Two large servo motors on each robot have an open rear end, through which a fitter reaches the brake and resolver, and this cover closes it to IP67 against dust and splashed water; 3,000 are needed a year. The case end is 146 mm square with a 122 mm round opening, and its corners, beyond 47 mm from both centre lines, must stay open for the motor's mounting bolts. A 2 mm rubber gasket lies between, to be squeezed to 1.6 mm by seven M4 screws at (±38, ±67), (−67, 0) and (67, ±36) mm from the centre, and the cover must be earthed through one of them.

The cover has to press a gasket evenly between screws up to 76 mm apart, so it needs stiffness more than strength. A flat plate does that without any forming. I laser-cut it from 4.76 mm 5052 aluminium, which is (4.76 / 2.66)³ = 5.7 times as stiff as 2.66 mm sheet of the same metal.

The outline follows the case: 146 mm square with the four corners cut away and 10 mm radii inside them. The seven holes are 5 mm, which gives the M4 screws 0.5 mm of play all round and leaves 3.5 mm of metal to the edge.

Tumbling breaks the cut edges before painting. A serrated washer under one screw bites through the paint and earths the plate.

The model, in FreeCAD:

```python
"""Motor cover."""

import FreeCAD as App
import Part
from FreeCAD import Vector

CLEAR = {3: 3.4, 4: 4.5, 5: 5.5, 6: 6.6, 8: 9, 10: 11, 12: 13.5, 14: 15.5, 16: 18.5}
PLATE = 4.76
MAIN_MOTOR = {"side": 146, "bolt": 10, "notch": 47}
MOTOR_COVER_SCREWS = [(-38, -67), (38, -67), (-38, 67), (38, 67), (-67, 0), (67, -36), (67, 36)]


def motor_plate(motor, thick):
    side, notch, bolt = motor["side"], motor["notch"], motor["bolt"]
    across = Part.makeBox(side, 2 * notch, thick, Vector(-side / 2, -notch, 0))
    along = Part.makeBox(2 * notch, side, thick, Vector(-notch, -side / 2, 0))
    plate = across.fuse(along).removeSplitter().Solids[0]
    inner = [
        e for e in plate.Edges
        if abs(abs(e.CenterOfMass.x) - notch) < 0.01
        and abs(abs(e.CenterOfMass.y) - notch) < 0.01
        and abs(e.CenterOfMass.z - thick / 2) < 0.01
    ]
    return plate.makeFillet(bolt, inner)


holes = [(MOTOR_COVER_SCREWS, CLEAR[4] + 0.5)]
thick = PLATE

part = motor_plate(MAIN_MOTOR, thick)
for places, d in holes:
    part = part.cut([Part.makeCylinder(d / 2, thick + 2, Vector(x, y, -1)) for x, y in places])

result = part
Part.show(result)
```
